The carriage of an 80 kg column robot needs one member that joins its lift drive, its arm bracket and the two side bars that tie it to the guides. From the drive axis, with the rear face as zero depth, an idler and a pinion shaft lie 100 and 200 mm to one side. Their gears, 105 mm over the tips, start 7 mm deep and are up to 15 wide, and must run in a closed grease space. In front, a gearbox mount centres on 110 mm and a bearing cap on 60 mm; the arm bracket takes eight M12 screws 98 mm to each side, 110 to 370 up. The side bars' threads are 196 mm out. A fixed cover passes 3 mm behind. Also behind, a housing for the pinion shaft's rear bearing takes four M8 screws and two pins. The member carries two stop blocks for the arm, on two countersunk M8 screws each, the drag chain's bracket, on two M6, and two pads that slide on the cover, on three M4 each. Tilt is about 3 kN m, tooth force 6.5 kN. The rack mesh must be adjustable sideways. 300 a year.

If the gears run inside the plate that carries the arm, one set-up fixes their centres and no separate gear case is needed. That calls for a thick plate: 30 mm mild steel, flame-cut, faced on both sides and milled.

From behind, two overlapping 109 mm pockets leave 2 mm round the gear tips. They are 23 mm deep, with 7 mm of floor, and a raised boss of 61 mm supports the idler's pin. A 4 mm recess takes a flush lid, which therefore clears the cover. The bores for gearbox mount, idler pin and bearing cap are cut from the front.

An ear reaches 266 mm out, to close the pocket round the pinion shaft. The plate is 408 mm wide elsewhere and 480 high, with a 130 x 120 window to save weight behind the bracket.

The side bars' M8 screws pass 9 mm holes, so the plate can shift 0.5 mm either way to set the mesh. Two dowel holes then guide the reamer into the bars and keep the setting.

The model, in build123d:

```python
"""Front plate. Faced on both sides."""

from math import cos, radians, sin
from build123d import *

def ring(circle, count, first=0):
    """Points evenly spaced on a bolt circle."""
    turns = [radians(first + 360 * i / count) for i in range(count)]
    return [(circle / 2 * cos(a), circle / 2 * sin(a)) for a in turns]


def corners(u, v, about=(0, 0)):
    """Four points, u and v to each side of a centre."""
    return [(about[0] + i * u, about[1] + j * v) for i, j in ((1, 1), (-1, 1), (-1, -1), (1, -1))]


def row(first, pitch, count):
    return [first + pitch * i for i in range(count)]


SIDES = (-1, 1)
PITCH = {3: 0.5, 4: 0.7, 5: 0.8, 6: 1, 8: 1.25, 10: 1.5, 12: 1.75, 16: 2, 24: 3}  # ISO 261 coarse
CLEAR = {3: 3.4, 4: 4.5, 5: 5.5, 6: 6.6, 8: 9, 10: 11, 12: 13.5, 16: 17.5}  # ISO 273 medium
SINK = {3: 6.8, 4: 9, 8: 18}
IDLER_W = 13
IDLER_LAND = 61
DOWEL_PRESS = 7.98
PIN_PRESS = 5.98
LEAD = 0.5  # lead-in chamfer on bores and spigots
BORING_HEAD, MILLED_SLIP = 100, 0.06  # larger seats are milled, to the top of H8
MODULE = 2.5
TEETH = 40
GEAR_D = MODULE * TEETH
IDLER_Y, PINION_Y = GEAR_D, 2 * GEAR_D
COVER_X = 175
CARRIAGE_W, CARRIAGE_LOW, CARRIAGE_HIGH, PLATE_T, PLATE_X = 408, -75, 405, 30, 178
SIDE_BAR_SLOT = (175, 188)
SHORT_BAR_LOW = 75
SIDE_ROWS = row(-49, 72, 7)
SADDLE_ROWS = [v for v in SIDE_ROWS if v > SHORT_BAR_LOW]
OUTER_LEG_Y = (SIDE_BAR_SLOT[1] + CARRIAGE_W / 2) / 2
SIDE_SCREWS = [(-OUTER_LEG_Y, v) for v in SIDE_ROWS] + [(OUTER_LEG_Y, v) for v in SADDLE_ROWS]  # the play in their holes sets the pinion's mesh
SIDE_DOWELS = {-1: (-OUTER_LEG_Y, -13), 1: (OUTER_LEG_Y, 347)}
SLIDER, SLIDER_X, SLIDER_SCREWS_Y = (50, 12), COVER_X + 0.5, row(-15, 15, 3)  # acetal pads keep the cover off the plate
SLIDERS_V = (CARRIAGE_LOW + SLIDER[1] / 2, CARRIAGE_HIGH - SLIDER[1] / 2)
SLIDER_SCREWS = [(y, v) for v in SLIDERS_V for y in SLIDER_SCREWS_Y]
GEAR_X = 185
GEAR_POCKET_D = 109
GEAR_POCKET_DEPTH = 23
GEAR_LID_T = 4
GEAR_LID_HALF = 57.5
GEAR_LID_R = 12
GEAR_LID_SCREWS = [(y, s * 50) for y in (-46, 50, 138) for s in SIDES]
IDLER_STUB_D = 25
NIPPLE_Z = (GEAR_LID_T + GEAR_POCKET_DEPTH) / 2  # grease goes in at the plate's lower edge, and out at the plug in its ear
EAR_Y, EAR_HALF, EAR_R = 266, 72, 12
HOUSING_SCREWS = [(y, s * v) for y, v in ((OUTER_LEG_Y, 64), (254, 60)) for s in SIDES]
HOUSING_DOWELS = [(232, s * 63) for s in SIDES]  # a round dowel, and a diamond pin above it
CAP_SPIGOT = (60, 4)
CAP_SCREWS = ring(74, 4, 45)
GEARBOX_SPIGOT = 110
MOUNT_SCREWS = corners(72, 56)
CARRIER_SCREWS = [(134, s * 58) for s in SIDES]
BRACKET_SCREWS = [(s * 98, v) for s in SIDES for v in (110, 175, 315, 370)]
BRACKET_DOWELS = [(0, 140), (0, 345)]  # a round dowel, and a diamond pin above it
STOP_Y = 151
STOP_V = 163
STOP_BLOCK_SCREWS = [(-11, s * 26) for s in SIDES]
STOP_SCREWS = [(s * (STOP_Y + y), STOP_V + v) for s in SIDES for y, v in STOP_BLOCK_SCREWS]
PLATE_WINDOW = (130, 120, 242)  # lightens the front plate behind the bracket
BASE = (Align.CENTER, Align.CENTER, Align.MIN)


def facing(way, x_dir):
    """Makes a function that places a piece with its z along way."""
    return lambda x=0, y=0, z=0: Location(Plane((x, y, z), x_dir, way))


down = facing((0, 0, -1), (1, 0, 0))
front = facing((1, 0, 0), (0, 1, 0))
near = facing((0, -1, 0), (1, 0, 0))


def on(z, points):
    return [(x, y, z) for x, y in points]


def drilled(places, d, depth=None):
    with Locations(*places):
        Hole(d / 2, depth)


def tapped(places, size, depth):
    """Blind threads: the tap drill goes three pitches deeper."""
    drilled(places, size, depth)
    drilled(places, size - PITCH[size], depth + 3 * PITCH[size])


def sunk(places, d, mouth, depth=None):
    with Locations(*places):
        CounterSinkHole(d / 2, mouth / 2, depth, 90)


def bored(places, d, depth=None):
    """Reamed or bored seats, with a lead-in."""
    sunk(places, d, d + 2 * LEAD, depth)


def seat_d(spigot):
    return spigot + MILLED_SLIP * (spigot > BORING_HEAD)


GEAR_CENTRES = [(y, 0) for y in (0, IDLER_Y, PINION_Y)]
IDLER_BOSS_Z = GEAR_X + IDLER_W - PLATE_X
SLIDER_NOTCH = SLIDER_X + SLIDER[1] - PLATE_X


def gear_lid_outline(play=0):
    half = GEAR_LID_HALF - play
    with BuildSketch() as sketch:
        with Locations((PINION_Y, 0)):
            Rectangle(PINION_Y + half, 2 * half, align=(Align.MAX, Align.CENTER))
            fillet(sketch.vertices().group_by(Axis.X)[0], GEAR_LID_R - play)
            Circle(half)
    return sketch.sketch


w, h, v = PLATE_WINDOW
with BuildPart() as part:
    with BuildSketch() as sketch:
        half = CARRIAGE_W / 2
        Polygon((-half, CARRIAGE_LOW), (EAR_Y, CARRIAGE_LOW), (EAR_Y, EAR_HALF), (half, EAR_HALF), (half, CARRIAGE_HIGH), (-half, CARRIAGE_HIGH), align=None)
        fillet(sketch.vertices().group_by(Axis.X)[-1], EAR_R)
        with Locations((0, v)):
            RectangleRounded(w, h, 20, mode=Mode.SUBTRACT)
    extrude(amount=PLATE_T)
    extrude(gear_lid_outline(), GEAR_LID_T, mode=Mode.SUBTRACT)
    with BuildSketch():  # the gears' pocket
        with Locations(*GEAR_CENTRES[1:]):
            Circle(GEAR_POCKET_D / 2)
    extrude(amount=GEAR_POCKET_DEPTH, mode=Mode.SUBTRACT)
    with Locations((IDLER_Y, 0, IDLER_BOSS_Z)):
        Cylinder(IDLER_LAND / 2, GEAR_POCKET_DEPTH - IDLER_BOSS_Z, align=BASE)
    with BuildSketch():  # notches for the cover's sliders
        with Locations((0, CARRIAGE_LOW), (0, CARRIAGE_HIGH)):
            SlotCenterToCenter(SLIDER[0], 2 * SLIDER[1])
    extrude(amount=SLIDER_NOTCH, mode=Mode.SUBTRACT)
    for at, d in zip(GEAR_CENTRES, (GEARBOX_SPIGOT, IDLER_STUB_D, CAP_SPIGOT[0])):
        bored([(*at, PLATE_T)], seat_d(d))
    bored(on(PLATE_T, [BRACKET_DOWELS[0], HOUSING_DOWELS[0], *SIDE_DOWELS.values()]), DOWEL_PRESS)
    bored([(*BRACKET_DOWELS[1], PLATE_T)], PIN_PRESS)
    bored([down(*HOUSING_DOWELS[1])], PIN_PRESS)
    drilled([*SIDE_SCREWS, *HOUSING_SCREWS], CLEAR[8])
    drilled(SLIDER_SCREWS, CLEAR[4])
    drilled(BRACKET_SCREWS, 12)  # M12
    sunk([down(y, v) for y, v in STOP_SCREWS], CLEAR[8], SINK[8])
    tapped(on(PLATE_T, MOUNT_SCREWS), 8, 18)
    tapped(on(PLATE_T, CARRIER_SCREWS), 6, 12)
    tapped([down(y, v, GEAR_LID_T) for y, v in GEAR_LID_SCREWS], 4, 8)
    drilled([(PINION_Y + x, y) for x, y in CAP_SCREWS], 6)  # M6
    drilled([near(IDLER_Y, CARRIAGE_LOW, NIPPLE_Z)], 6, -CARRIAGE_LOW - GEAR_D / 2)  # M6, for the grease nipple
    drilled([front(EAR_Y, 0, NIPPLE_Z)], 10, EAR_Y - PINION_Y - GEAR_D / 2)  # M10 x 1, for the plug

result = part.part
```
